Design the load-carrying shell of a robot's removable 36 V battery, about 4.5 kg in all. A separate cover closes the rear and top with M3 screws.

Datum: the lower corner at the hull and the tower. x runs away from the tower, y rearward, z up, in mm.

- Cell block: 192 wide, 142 high, reaching y 74; four M4 posts 141 × 130 apart, centred at x 111, z 90.
- Protection board: two M3 posts 110 apart, centred at x 111, z 180.
- Tower side: 22 mm plug at y 28, z 172; guide sockets for 11 mm holes at y 20, z 12 and 194.
- Far side: a locking lug, 20 wide, on M4 screws at y 23, z 14 and 48.
- Underneath: it stands on a ledge; an M4 hook screw at x 181, y 30.
- It slides 8 mm away from the tower; a tyre stands at x 254.
- The cells need a pressure vent.
- IP54, 150 a year.

Everything that locates the battery on the robot should sit on one piece, so that the joint to the cover can't disturb it. The shell therefore folds front, both sides and bottom from a single 2 mm blank of 5052. It is laser cut, bent with the bottom last, tumbled and powder coated.

It is 222 mm wide. With the lug and the 8 mm slide that reaches x 250, about 4 mm short of the tyre. A depth of 78 mm takes the cells, their insulation and the cover's wall. The height is 219 mm, which puts the protection board above the cell block.

The front wall has holes for blind pressed-in posts, so neither the cells nor the board need a screw through it. The bottom fits between the sides and ends in an upturned lip with captive nuts for the cover. Plug and guide sockets share the tower-side wall, which keeps their spacing true from one cutting. That wall also has a 6 mm vent hole, for a membrane.

The folded shell alone would miss IP54: the bottom stands 0.5 mm off each side, and the bend reliefs leave a notch at each of its four corners, about 5 mm at the front and 4 mm at the rear. Seam sealer therefore closes gaps and notches after coating. It is wiped flush inside and out, because the front meets the hull and the cover's flanges pass 1 mm above the bottom. The cover is bedded on non-setting sealant, and its screws have O-rings under their heads.

CAD program (CadQuery, mm):

```python
"""Battery case. Front, sides and bottom.

Drawn in the robot's coordinates: the brief's datum lies at (-78, 220, 107), and the axes run the same way.
"""

import cadquery as cq

SIDES = (1, -1)  # left, right
CLEAR = {3: 3.4, 4: 4.5, 5: 5.5, 6: 6.6, 8: 9}  # clearance holes
CLINCH = {3: (4.2, 6.3, 1.5), 4: (5.4, 7.9, 2)}  # self-clinching nuts: shank, body, height
STANDOFF = {3: (4.2, 4), 4: (7.1, 5)}  # blind self-clinching standoffs: barrel, thread depth
RIVET_LAP = 18
LID_EDGE = 10.5  # from a corner to the M3 screws of tower and battery
RIVET_NUT = {6: 9, 8: 11}
SHEET = 2
BEND = 2 * SHEET  # outer radius of the bends
TAIL_Y = 220
PANEL_HOLE = 22.3
LINK_Y = 248
LINK_Z = 279
GUIDE_Y = 240
GUIDE_Z = (119, 301)
GUIDE_D = 8
BATTERY_IN, BATTERY_OUT, BATTERY_FOOT, BATTERY_TOP, BATTERY_BACK = -78, 144, 107, 326, 298
BATTERY_X = (BATTERY_IN + BATTERY_OUT) / 2
BATTERY_SCREW_X, BATTERY_SCREW_Z = (-90, -45, 0, 45, 90), (136, 178, 220, 262, 304)
BATTERY_TOP_SCREW_Y = (243, 275)
VENT_Y = 255
VENT_Z = 200
VENT_HOLE = 6
PACK_Z = 197
HOLDER_POSTS = (141, 130)
BMS_Z = 287
BMS_HOLES = (110, 0)
HOOK_X = 70
HOOK_Y = 30
KEEPER_T = 15
LUG_Y = TAIL_Y + KEEPER_T
LUG_T = 16
LUG_SCREW_Z = (121, 155)


def grid(middle, spacing):
    """The two or four holes of a pattern."""
    return sorted({(middle[0] + i * spacing[0] / 2, middle[1] + j * spacing[1] / 2) for i in SIDES for j in SIDES})


# Front, back and bottom holes are given in x and z or x and y, those of the sides in y and z
BATTERY_FRONT_SCREWS = [(BATTERY_X + x, BATTERY_TOP - LID_EDGE) for x in BATTERY_SCREW_X]
BATTERY_BACK_SCREWS = [(BATTERY_X + x, BATTERY_FOOT + LID_EDGE) for x in BATTERY_SCREW_X]
BATTERY_INNER_SCREWS = [(BATTERY_BACK - LID_EDGE, z) for z in BATTERY_SCREW_Z]
BATTERY_OUTER_SCREWS = ([(BATTERY_BACK - LID_EDGE, z) for z in BATTERY_SCREW_Z] + [(TAIL_Y + LID_EDGE, z) for z in BATTERY_SCREW_Z[1:]]
                        + [(y, BATTERY_TOP - LID_EDGE) for y in BATTERY_TOP_SCREW_Y])
LUG_SCREWS = [(LUG_Y + LUG_T / 2, z) for z in LUG_SCREW_Z]
HOOK_SCREW = (BATTERY_X + HOOK_X, TAIL_Y + HOOK_Y)
PACK_POSTS = grid((BATTERY_X, PACK_Z), HOLDER_POSTS)
BMS_POSTS = grid((BATTERY_X, BMS_Z), BMS_HOLES)


def block(x, y, z):
    """A box between two bounds on each axis."""
    return cq.Workplane("XY", origin=(x[0], y[0], z[0])).box(x[1] - x[0], y[1] - y[0], z[1] - z[0], centered=False)


def pierce(sheet, d, points):
    """Round holes through one wall."""
    return sheet.pushPoints(points).circle(d / 2).extrude(SHEET, combine=False)


# Front and sides
case = (
    block((BATTERY_IN, BATTERY_OUT), (TAIL_Y, BATTERY_BACK), (BATTERY_FOOT, BATTERY_TOP))
    .edges("|Z and <Y").fillet(BEND)
    .cut(
        block((BATTERY_IN + SHEET, BATTERY_OUT - SHEET), (TAIL_Y + SHEET, BATTERY_BACK + 10), (BATTERY_FOOT - 10, BATTERY_TOP + 10))
        .edges("|Z and <Y").fillet(BEND - SHEET)
    )
    .edges("|X and >Y and >Z").fillet(4)
    .edges("|X and >Y and <Z").fillet(3)
)

# Room for the bottom's bend, and notches below the bends of the sides
case = case.cut(block((BATTERY_IN, BATTERY_OUT), (TAIL_Y, TAIL_Y + BEND), (BATTERY_FOOT, BATTERY_FOOT + BEND)))
for x in (BATTERY_IN, BATTERY_OUT - BEND):
    case = case.cut(block((x, x + BEND), (TAIL_Y, TAIL_Y + BEND), (BATTERY_FOOT, BATTERY_FOOT + BEND + 1)))

# Bottom, with the lip at its back
# Seam sealer, wiped flush, closes the gaps beside the bottom and the notches at its corners; it is not drawn
x0, x1, back = BATTERY_IN + SHEET + 0.5, BATTERY_OUT - SHEET - 0.5, BATTERY_BACK - SHEET
lip_top = BATTERY_FOOT + RIVET_LAP - 1
bottom = (
    block((x0 + 3, x1 - 3), (TAIL_Y, back), (BATTERY_FOOT, lip_top))
    .edges("|X and <Z").fillet(BEND)
    .cut(
        block((x0 - 10, x1 + 10), (TAIL_Y + SHEET, back - SHEET), (BATTERY_FOOT + SHEET, lip_top + 10))
        .edges("|X and <Z").fillet(BEND - SHEET)
    )
    .edges("|Y").edges(">Y").fillet(3)
    .union(block((x0, x1), (TAIL_Y + BEND, back - BEND), (BATTERY_FOOT, BATTERY_FOOT + SHEET)))
)
case = case.union(bottom)

# Holes
front = cq.Workplane("XZ", origin=(0, TAIL_Y + SHEET, 0))
lip = cq.Workplane("XZ", origin=(0, back, 0))
floor = cq.Workplane("XY", origin=(0, 0, BATTERY_FOOT))
outer = cq.Workplane("YZ", origin=(BATTERY_OUT - SHEET, 0, 0))
inner = cq.Workplane("YZ", origin=(BATTERY_IN, 0, 0))

result = (
    case
    .cut(pierce(lip, CLINCH[3][0], BATTERY_BACK_SCREWS))
    .cut(pierce(front, CLEAR[3], BATTERY_FRONT_SCREWS))
    .cut(pierce(front, STANDOFF[4][0], PACK_POSTS))
    .cut(pierce(front, STANDOFF[3][0], BMS_POSTS))
    .cut(pierce(floor, CLINCH[4][0], [HOOK_SCREW]))
    .cut(pierce(outer, CLEAR[3], BATTERY_OUTER_SCREWS))
    .cut(pierce(outer, CLEAR[4], LUG_SCREWS))
    .cut(pierce(inner, CLEAR[3], BATTERY_INNER_SCREWS))
    .cut(pierce(inner, VENT_HOLE, [(VENT_Y, VENT_Z)]))
    .cut(pierce(inner, PANEL_HOLE, [(LINK_Y, LINK_Z)]))
    .cut(pierce(inner, RIVET_NUT[GUIDE_D], [(GUIDE_Y, z) for z in GUIDE_Z]))
)
```
